Cables rise from a slot at the rear of a robot's column, within 54 mm of the middle plane, and must turn left and right into two corrugated conduits. Something has to cover that place and carry the conduit ends (300 a year). It sits on one milled pad that runs across under both its sides, with M8 threads 84 mm either side of the middle; that line is the datum. The slot runs from 16 to 80 mm ahead of it. The column's round rim, its top 2 mm below the pad, ends 45 mm behind it. Each conduit ends in a gland with an M56 thread, a 68 mm collar outside and a locknut 62 mm across flats inside. The column's rear wall stands some 40 mm or more ahead of the datum, and the gap before it need not be closed. The load is the pull of the moving conduits, in a dusty hall with stray chips.

The job is a light cover with two stiff side walls, so 2 mm DC01 sheet, laser-cut and folded, is enough. Zinc plating protects it.

Seen from behind it is a hat: a roof, two upright walls 124 mm apart outside, and a foot on each side with a 9 mm hole for its M8 screw. The front stays open towards the column. The roof ends 22 mm ahead of the datum, over only the first 6 mm of the slot: it shields the cables where they turn into the conduits, but chips can still fall into the slot through the open gap. A rear flap folds down from the roof and reaches 14 mm below the pad, 14 mm clear of the column's rim, and keeps most chips out behind.

The glands set the height. A 62 mm nut is 72 mm over its corners and needs 36 mm around its centre. With the hole 42 mm above the pad and the hood 84 mm high, 40 mm is free under the roof. The 68 mm collar outside clears the foot by 6 mm.

The side walls are 77 mm long, which leaves nearly 10 mm of sheet or more beside each 56.4 mm hole.

The part in build123d (millimetres):

```python
"""Harness hood. Covers the place where the harness comes up; the conduits start at its walls.

x points ahead and z up. The origin lies in the middle plane, 270 ahead of the line of the two screws and 508 below the milled pad."""

from typing import NamedTuple
from build123d import *

X, Y, Z = Vector(1, 0, 0), Vector(0, 1, 0), Vector(0, 0, 1)
SIDES = (-1, 1)
CUT = Mode.SUBTRACT
PITCH = {3: 0.5, 4: 0.7, 5: 0.8, 6: 1, 8: 1.25, 10: 1.5, 12: 1.75, 16: 2, 20: 2.5, 24: 3}
HOOD_PAD_Z = 508
HARNESS_HOOD_H = 84
BULKHEAD_D = 56


class Holes(NamedTuple):
    """A row of like holes. kind: drill, tap, ream or flat (counterbore, spot face); above: metal that stands before the mouth; fine: the pitch of a fine thread."""
    name: str
    spots: list
    way: Vector
    d: float
    depth: float
    kind: str = "drill"
    through: bool = True
    above: float = 0
    sink: float = 0
    fine: float = 0

    @property
    def pitch(self):
        return self.fine or PITCH[self.d]


def facing(at, way, across=None):
    """A frame at a point, with its z along way."""
    way = Vector(way)
    return Location(Plane(Vector(at), across or (X if abs(way.X) < 0.01 else Z.cross(way)), way))


def seen(frame, *spots):
    """Points of a frame, in the frame that it lies in."""
    return [(frame * Pos(Vector(p))).position for p in spots]


def heading(frame, way):
    return seen(frame, way)[0] - frame.position


def outline(points, plane=Plane.XY, radius=0):
    """A sketch through corners (u, v) or (u, v, radius)."""
    with BuildSketch() as sketch:
        Polygon(*[p[:2] for p in points], align=None)
        for p in points:
            if r := p[2] if len(p) > 2 else radius:
                fillet(sketch.vertices().sort_by_distance((*p[:2], 0))[0], r)
    face = sketch.face()
    return plane * (face if face.normal_at().Z > 0 else -face)


def drill(*rows):
    for row in rows:
        mouths = [facing(Vector(p), row.way) for p in row.spots]
        up = (Align.CENTER, Align.CENTER, Align.MIN)
        with Locations(*[m * Pos(0, 0, -row.above) for m in mouths]):
            Cylinder(row.d / 2, row.depth + row.above, align=up, mode=CUT)
        with Locations(*mouths):
            if row.kind == "tap" and not row.through:
                Cylinder(round(row.d - row.pitch + 0.01, 1) / 2, row.depth + 2 * row.pitch, align=up, mode=CUT)
            if row.sink:
                Cone(row.sink / 2, row.d / 2, (row.sink - row.d) / 2, align=up, mode=CUT)


def folded(corners, t, radius, plane, width):
    """Sheet bent along a line of corners: the metal lies to the left of it, and runs width along the plane's normal."""
    points = [Vector(*p) for p in corners]
    ways = [(b - a).normalized() for a, b in zip(points, points[1:])]
    near, far = [], []
    for p, a, b in zip(points, [ways[0], *ways], [*ways, ways[-1]]):
        turn, q = a.cross(b).Z, p + Z.cross(a + b) * (t / (1 + a.dot(b)))
        inner, outer = (radius, radius + t) if abs(turn) > 0.01 else (0, 0)
        near.append((p.X, p.Y, outer if turn > 0 else inner))
        far.append((q.X, q.Y, inner if turn > 0 else outer))
    extrude(outline(near + far[::-1], plane), amount=width, dir=plane.z_dir)


HOOD_SPOTS = [Vector(-270, s * 84, HOOD_PAD_Z) for s in SIDES]
BULKHEADS = [facing((-286, s * 62, HOOD_PAD_Z + HARNESS_HOOD_H / 2), Y * s) for s in SIDES]

low, top = HOOD_PAD_Z, HOOD_PAD_Z + HARNESS_HOOD_H
with BuildPart() as cover:
    folded([(-95, low), (-60, low), (-60, top - 2), (60, top - 2), (60, low), (95, low)], 2, 2, Plane.YZ.offset(-325), 77)
    folded([(-300, top), (-331, top), (-331, low - 14)], 2, 2, Plane.XZ.offset(-56), 112)
    drill(Holes("screws", HOOD_SPOTS, Z, 9, 2), *[Holes("conduit", [f.position], heading(f, -Z), BULKHEAD_D + 0.4, 2) for f in BULKHEADS])

result = cover.part
```
